Between a generator's muffler and the plastic exhaust grille in front of it, something must stop the direct heat without blocking the cooling air. The muffler's stainless front face measures 84 x 186 mm, flat to within 5 mm of its edges, and runs at several hundred degrees. The grille begins 19 mm in front of it. Seen from the grille, a 25 mm tail pipe leaves the face 23 mm to the right of its middle and 3.5 mm below it. The part rides on the muffler, shakes with the engine and is needed 50,000 times a year.

A screen works here only if air passes on both its faces and little heat reaches it through its feet. I use 1 mm 304 stainless, which stands the heat and welds to the muffler.

The plate is 88 x 164 mm with 16 mm corners. It covers the muffler's full width and leaves 11 mm of its height free at top and bottom. Two tabs, each 30 mm wide, are bent back from the ends and stand 7 mm high, so there is a 6 mm air space behind the plate and at least 12 mm in front. They touch the muffler only along their edges, 2 x 30 x 1 = 60 mm² in all, and land 86 mm from the middle, still on the flat face.

A 31 mm hole leaves 3 mm round the tail pipe. The piece is pierced and blanked, and then both tabs are bent with a 1.5 mm inner radius.

CAD program (CadQuery, mm):

```python
"""Muffler guard. Stands between the muffler and the grille, with air on both its faces.

The origin lies opposite the middle of the muffler's face, on the plate's grille side.
+z points to the muffler and +y up.
"""

import cadquery as cq

PIPE_D = 25
MUFFLER_AT = (214.5, 79, 217)
MUFFLER_T = 1
TAIL_AT = (102, 213.5)
DUCT_R = 1.5
GUARD = (88, 164, 16)
GUARD_TAB = (30, 172)
GUARD_HIGH = 7


def channel(wide, high, t, r, length):
    """A U of sheet with its back on z = 0 and its legs toward +z."""
    outside = (
        cq.Workplane("XY")
        .box(length, wide, high, centered=(True, True, False))
        .edges("|X and <Z")
        .fillet(r + t)
    )
    inside = (
        cq.Workplane("XY", origin=(0, 0, t))
        .box(length, wide - 2 * t, high - t, centered=(True, True, False))
        .edges("|X and <Z")
        .fillet(r)
    )
    return outside.cut(inside)


GUARD_HOLE = (MUFFLER_AT[1] - TAIL_AT[0], TAIL_AT[1] - MUFFLER_AT[2], PIPE_D + 6)

hole = (
    cq.Workplane("XY")
    .moveTo(*GUARD_HOLE[:2])
    .circle(GUARD_HOLE[2] / 2)
    .extrude(MUFFLER_T)
)

guard = (
    cq.Workplane("XY")
    .rect(GUARD[0], GUARD[1])
    .extrude(MUFFLER_T)
    .edges("|Z")
    .fillet(GUARD[2])
    .union(channel(GUARD_TAB[1], GUARD_HIGH, MUFFLER_T, DUCT_R, GUARD_TAB[0]))
    .cut(hole)
)

result = guard
```
